Two leads, 6.3 and 5.3 mm thick, leave a servo motor upward, and one design of this part must seal and anchor either against water jets and a 50 N pull. From the flat face it stands on and the lead's axis, two M2 threads lie 9.2 mm to either side; each lead wears a crimped ring 7.6 mm across and 2.5 mm long, and a rubber seal with a foot 1.6 mm thick (22 x 4.8 mm, 9.8 mm round the lead) and above it a cone 3.55 mm high, tapering from 9.1 to 8.5 mm. Along the motor only 6.3 mm is free on either side of the axis, and height is limited to 20 mm; the wall gets hot, near 100 °C, and 40,000 are needed a year.

PA6-GF30 stands the heat, and 40,000 a year justify a mould. It parts at the foot, so one core forms the rooms for the seal and the ring.

A 1 mm rim seats on the motor and leaves the seal's foot 1.15 mm of height. That sets its squeeze at 28 %, however hard the screws are turned. Above it a tapered bore from 8.6 to 7.9 mm presses the rubber cone 0.3 mm inward onto the lead.

The crimped ring meets a step at 8.2 mm height, where the bore narrows to 6.6 mm. A 50 N pull puts about 4.5 MPa on that step and spares the cores while the crimp holds. The 6.6 mm bore passes both leads, so only the seals and rings differ.

The body is 13 x 12 mm and 10.5 mm high, within the room along the motor. Ears 25 mm across carry the two screws, with their heads sunk 1.4 mm.

CAD program (CadQuery, mm):

```python
"""Cable outlet."""

import math
import cadquery as cq

CLEARANCE = {2: 2.4, 2.5: 2.9, 3: 3.4, 4: 4.5}
DRAFT = 1
LEAD = 0.5  # lead-in chamfers
OUTLET_W, OUTLET_L, OUTLET_H = 13, 12, 10.5
EAR_SPAN, EAR_L, EAR_H = 25, 8, 7
OUTLET_SCREWS, OUTLET_SEAT, OUTLET_HEAD_BORE, OUTLET_BORE = 18.4, 5.6, 4.3, 6.6
CONE_D = 8.6
CONE_H = 4
CONE_ANGLE = 5
FERRULE_D = 7.6
FERRULE_STEP = 8.2
FOOT_SEAL_ROOM = 1.15
RIM = 1


def lean(depth, angle=DRAFT):
    return depth * math.tan(math.radians(angle))


def rounded_block(width, length, radius, height, taper=0):
    flat = cq.Sketch().rect(width, length).vertices().fillet(radius)
    return cq.Workplane("XY").placeSketch(flat).extrude(height, taper=taper)


def drafted_pin(d, length, start, direction, angle=DRAFT):
    """The room that a core pin leaves: d across at start, wider along direction."""
    return cq.Solid.makeCone(
        d / 2, d / 2 + lean(length, angle), length, cq.Vector(*start), cq.Vector(*direction)
    )


def outlet_foot(height, inset=0):
    return rounded_block(OUTLET_W - 2 * inset, OUTLET_L - 2 * inset, 2.2 - inset, height).union(
        rounded_block(EAR_SPAN - 2 * inset, EAR_L - 2 * inset, 2.2 - inset, height)
    )


ears = rounded_block(EAR_SPAN, EAR_L, 2.2, EAR_H, DRAFT).faces(">Z").edges().fillet(0.8)
body = rounded_block(OUTLET_W, OUTLET_L, 2.2, OUTLET_H, DRAFT).faces(">Z").edges().fillet(1.5)

# The seal's room, which closes it on the cable, and the ferrule's
throat = CONE_D / 2 - lean(CONE_H, CONE_ANGLE)
way = (
    cq.Workplane("XZ")
    .polyline([
        (0, FOOT_SEAL_ROOM),
        (CONE_D / 2, FOOT_SEAL_ROOM),
        (throat, FOOT_SEAL_ROOM + CONE_H),
        (FERRULE_D / 2 + 0.1, FERRULE_STEP),
        (OUTLET_BORE / 2, FERRULE_STEP),
        (OUTLET_BORE / 2 + 0.1, OUTLET_H - LEAD),
        (OUTLET_BORE / 2 + LEAD, OUTLET_H),
        (0, OUTLET_H),
    ])
    .close()
    .revolve(360, (0, 0, 0), (0, 1, 0))
)
outlet = ears.union(body).cut(outlet_foot(FOOT_SEAL_ROOM, RIM)).cut(way)

for x in (-OUTLET_SCREWS / 2, OUTLET_SCREWS / 2):
    seat = (x, 0, OUTLET_SEAT)
    outlet = outlet.cut(drafted_pin(OUTLET_HEAD_BORE, EAR_H - OUTLET_SEAT, seat, (0, 0, 1)))
    outlet = outlet.cut(drafted_pin(CLEARANCE[2] - 0.2, OUTLET_SEAT, seat, (0, 0, -1)))

result = outlet
```
